Two flanged ball bearings sit in one housing on the 7.99 mm journal of a lead screw, and this part keeps their inner rings apart. The flanges bear on housing faces 14.0 mm apart, and each outer ring reaches 3.9 mm inward from its face. The inner rings measure 8 mm inside and 10.6 mm outside; the fixed shields begin at 10.7 mm. Two M8 nuts clamp the rings and this part against a shoulder, and must not load the balls. The screw turns at 300 rpm with up to 115 N of thrust. One is fitted per machine, ten a year.

The length decides whether the bearings run freely. The outer rings leave 14.0 - 2 x 3.9 = 6.2 mm between them. I make the ring 6.3 mm long, so the nuts close on solid steel and the bearings keep 0.1 mm of end float.

The outside is 10.5 mm, which bears on nearly the whole inner ring and still clears the shields: by 0.1 mm when centred, and by 0.045 mm when the ring sits to one side, as its loose bore allows. The 8.1 mm bore slides over the journal. That leaves 35 mm² of steel. The nuts' clamping load far exceeds the thrust, but 2,000 N gives only 57 MPa, so plain mild steel will do if the nuts are tightened to no more than 0.2 x 0.008 m x 2,000 N = 3.2 N m. The 25 N m usual for M8 would press with about 15,600 N, or 446 MPa, and crush the ring, which yields at 235 MPa.

Ends out of parallel would tilt the rings. The ring is therefore faced, drilled, turned and parted off in one chucking, then blackened.

The part in build123d (millimetres):

```python
"""Bearing spacer."""

from build123d import *

BLOCK_LENGTH = 14
BEARING_WIDTH = 5
BEARING_FLANGE = 1.1
END_FLOAT = 0.1                          # the spacer is so much longer than the outer rings' gap, so that the nuts don't load the balls
SPACER_D, SPACER_BORE, SPACER_LENGTH = 10.5, 8.1, BLOCK_LENGTH - 2 * (BEARING_WIDTH - BEARING_FLANGE) + END_FLOAT

with BuildPart() as spacer:
    with BuildSketch():
        Circle(SPACER_D / 2)
        Circle(SPACER_BORE / 2, mode=Mode.SUBTRACT)
    extrude(amount=SPACER_LENGTH)

result = spacer.part
```
